The lid of a 13 litre hydraulic tank has to keep mineral oil in and abrasive dust out. From the tank's middle, the lid reaches to x = ±144 and y = ±193 mm; the tank offers flat flanges from x = ±125 to ±144 along its sides, but at its ends only the 3 mm edge of a sheet, from y = ±190 to ±193. Four M6 screws at x = ±135, y = ±150 draw the lid down on steel washers 12 mm across and 1.6 mm thick, which lie on the flanges and set the gap; the oil stands about 43 mm lower, without pressure, and splashes; sixty tanks a year are built, and lids come off for cleaning.

With just four screws, 300 mm apart along the tank, a hard gasket would leak midway between them. Closed-cell nitrile foam gives way easily, stands mineral oil and doesn't soak it up.

- **Thickness:** 2.4 mm in a gap of 1.6 mm. The washers stop the lid when the foam is squeezed by a third, so nobody can crush it by overtightening.
- **Washer holes:** 12.5 mm, which lets the 12 mm washers lie straight on the flanges. Between each hole and the tank's inside, 9.75 mm of foam remains.
- **Strips:** 25 mm wide along the sides. At the ends they are 10 mm wide, although the metal edge measures only 3 mm: a strip as narrow as the edge would slip off it. All the extra width hangs inside the tank, though, so a loose strip that creeps inward by 3 mm still drops off the edge and opens the seal. The gasket is therefore glued to the lid's underside, which backs the strips over their whole width. A nitrile contact adhesive stands the mineral oil. A thin film of it also holds the washers in their holes while the lid is lowered; the gasket's lower face stays dry, so that everything comes off with the lid for cleaning.

The outer edge follows the lid. The frame is cut in one piece on a knife plotter, so there is no joint at the corners, and no cutting die has to be paid for at this volume. It must not be laser cut: nitrile foam is commonly blended with PVC, which gives off toxic hydrogen chloride when it burns.

CAD program (build123d, mm):

```python
"""Tank gasket, at its free thickness; its upper face is glued to the lid. The origin is the middle of the tank's underside."""

import math
from build123d import *

ADD = Mode.ADD
CUT = Mode.SUBTRACT
RIGHT = (1, 0, 0)
BACK = (0, 1, 0)
UP = (0, 0, 1)
SIDES = (-1, 1)
STANDING = (Align.CENTER, Align.CENTER, Align.MIN)
WASHER_M6 = (6.4, 12, 1.6)


def corners_of(us, vs, r=0):
    return [(us[0], vs[0], r), (us[1], vs[0], r), (us[1], vs[1], r), (us[0], vs[1], r)]


def both(half, middle=0):
    return (middle - half, middle + half)


SHEET = 3
TANK_HALF, TANK_END, TANK_HIGH, TANK_FLANGE, LID = 122, 190, 190, 22, 6
LID_GASKET, LID_GAP = 2.4, WASHER_M6[2]
LID_TOP = TANK_HIGH + LID_GAP + LID
LID_SCREWS = [Pos(s * (TANK_HALF + 13), t * 150, LID_TOP) for s in SIDES for t in SIDES]


def across(axis, at):
    """The sketch plane across an axis. Its two coordinates are, across x: y, z; across y: x, z; across z: x, y."""
    return {"x": Plane.YZ.offset(at), "y": Plane.XZ.offset(-at), "z": Plane.XY.offset(at)}[axis]


def outline(plane, corners):
    """A closed outline through corners (u, v) or (u, v, radius)."""
    with BuildSketch(plane) as sketch:
        Polygon(*[c[:2] for c in corners], align=None)
        for u, v, radius in (c for c in corners if len(c) == 3 and c[2]):
            fillet(sketch.vertices().sort_by_distance((u, v, 0))[0], radius)
    return sketch.sketch


def prism(axis, corners, span, mode=ADD, draft=0):
    """From the first of span to the second, narrowing on the way by the draft."""
    way = Vector({"x": RIGHT, "y": BACK, "z": UP}[axis]) * math.copysign(1, span[1] - span[0])
    face = outline(across(axis, span[0]), corners).face()
    extrude(face if face.normal_at().dot(way) > 0 else -face, abs(span[1] - span[0]), taper=draft, mode=mode)


def block(xs, ys, zs, mode=ADD, r=0, axis="z", draft=0):
    """A block between limits, with its edges along axis rounded to r."""
    us, vs, span = {"x": (ys, zs, xs), "y": (xs, zs, ys), "z": (xs, ys, zs)}[axis]
    prism(axis, corners_of(sorted(us), sorted(vs), r), span, mode, draft)


def rounds(d, zs, places=(Location(),), mode=ADD):
    """A cylinder along the z of each place."""
    with Locations(*[p * Pos(0, 0, min(zs)) for p in places]):
        Cylinder(d / 2, abs(zs[1] - zs[0]), align=STANDING, mode=mode)


def bore(d, zs, places=(Location(),)):
    rounds(d, zs, places, CUT)


def holes(places, d, depth):
    """Holes that start at screws' seats."""
    bore(d, (-depth, 0), places)


with BuildPart() as gasket:
    zs = both(LID_GASKET / 2, TANK_HIGH + LID_GAP / 2)
    block(both(TANK_HALF + TANK_FLANGE), both(TANK_END + SHEET), zs, r=5)
    block(both(TANK_HALF - SHEET), both(TANK_END - 7), zs, CUT, r=5)
    holes(LID_SCREWS, WASHER_M6[1] + 0.5, LID + LID_GASKET)

result = gasket.part
```
